This is the oven body of a vacuum gauge. It surrounds the pressure capsule and keeps it evenly at 100 °C. Make 3,000 a year.

Heights are from the inner floor face, which rests under a 45 mm collar on the inlet tube:
- The collar centres the part. Three M3 screws on a 19.5 mm radius, 120° apart, clamp the floor to it with 330 N each.
- The part slips on over a 30 mm flange.
- A 1 mm gasket, 52 by 45.2 mm, needs a seat at 4.7 mm.
- Contents above the seat: up to 52 mm diameter, with their top at 42.2 mm.
- A 5 mm thick, 54.3 mm lid closes the top, its upper face at 48 mm. Three M2.5 screws enter its edge at 45.5 mm, 120° apart, each 30° counter-clockwise from a floor screw, seen from the lid.
- Outside, a 25 mm wide film heater, 0.25 mm thick, and 6 mm of insulation must fit within a 69.8 mm case.
- Two fixed lugs reach inward to 25 mm radius, up to 2.5 mm high.

Heat enters over a 25 mm band and has to spread to the whole capsule, so I use aluminium: 6061, turned from bar, since nearly every feature is round.

The outside is 57 mm, which with heater and insulation makes 69.5 mm in the 69.8 mm case. The bore is 53 mm, leaving a 2 mm wall. At the top it opens to 54.4 mm for 5 mm, so the lid drops onto a shoulder. Three 2.7 mm holes there pass the lid screws.

Below, the foot narrows to 49 mm so that it stands between the lugs, and the wide part starts 0.5 mm above them. The foot's 45.2 mm bore centres on the collar. Where it meets the main bore, a step at 4.7 mm carries the gasket.

The floor is 1.5 mm thick and is clamped flat against the collar. Its 31 mm hole passes the flange, and three 3.4 mm holes pass the screws.

The part in OpenSCAD (millimetres):

```openscad
// Heater can. Built up from z = 0 at the underside of the floor, 1.5 mm below the inner floor face.
// Names that end in _Z are heights in the whole gauge, from the rear edge of its case.

$fn = 96;

COLLAR_T = 4;
COLLAR_GAP = 1.5;
BOLT_R = 19.5;
PASS_D = 31;
CAN_Z = 10.5;
CAN_D = 57;
CAN_BORE = 53;
CAN_FLOOR = 1.5;
CAN_H = 49.5;
FOOT_D = 49;
FOOT_BORE = 45.2;
FOOT_H = 4.5;
LID_D = 54.4;
LID_T = 5;
LID_HOLE = 2.7;
GASKET_T = 1;
GASKET_SQUEEZE = 0.2;
M3_HOLE = 3.4;
COLLAR_Z = CAN_Z + CAN_FLOOR;
BASE_Z = COLLAR_Z + COLLAR_T + COLLAR_GAP;
GASKET_Z = BASE_Z - GASKET_T + GASKET_SQUEEZE;

THIRDS = [30, 150, 270];
eps = 0.01;

module rod(d, z0, z1) {
    translate([0, 0, z0])
        cylinder(d = d, h = z1 - z0);
}

// A place on a wall, with its z pointing outward.
module radial(r, angle, z) {
    rotate([0, 0, angle])
        translate([r, 0, z])
            rotate([0, 90, 0])
                children();
}

difference() {
    union() {
        rod(FOOT_D, 0, FOOT_H + eps);
        rod(CAN_D, FOOT_H, CAN_H);
    }
    rod(FOOT_BORE, CAN_FLOOR, CAN_H + eps); // centres on the collar
    rod(CAN_BORE, GASKET_Z - CAN_Z, CAN_H + eps);
    rod(LID_D, CAN_H - LID_T, CAN_H + eps);
    rod(PASS_D, -eps, CAN_FLOOR + eps);
    for (a = THIRDS) {
        rotate([0, 0, a - 30])
            translate([BOLT_R, 0, 0])
                rod(M3_HOLE, -eps, CAN_FLOOR + eps);
        radial(CAN_D / 2, a, CAN_H - LID_T / 2)
            rod(LID_HOLE, -3, eps);
    }
}
```
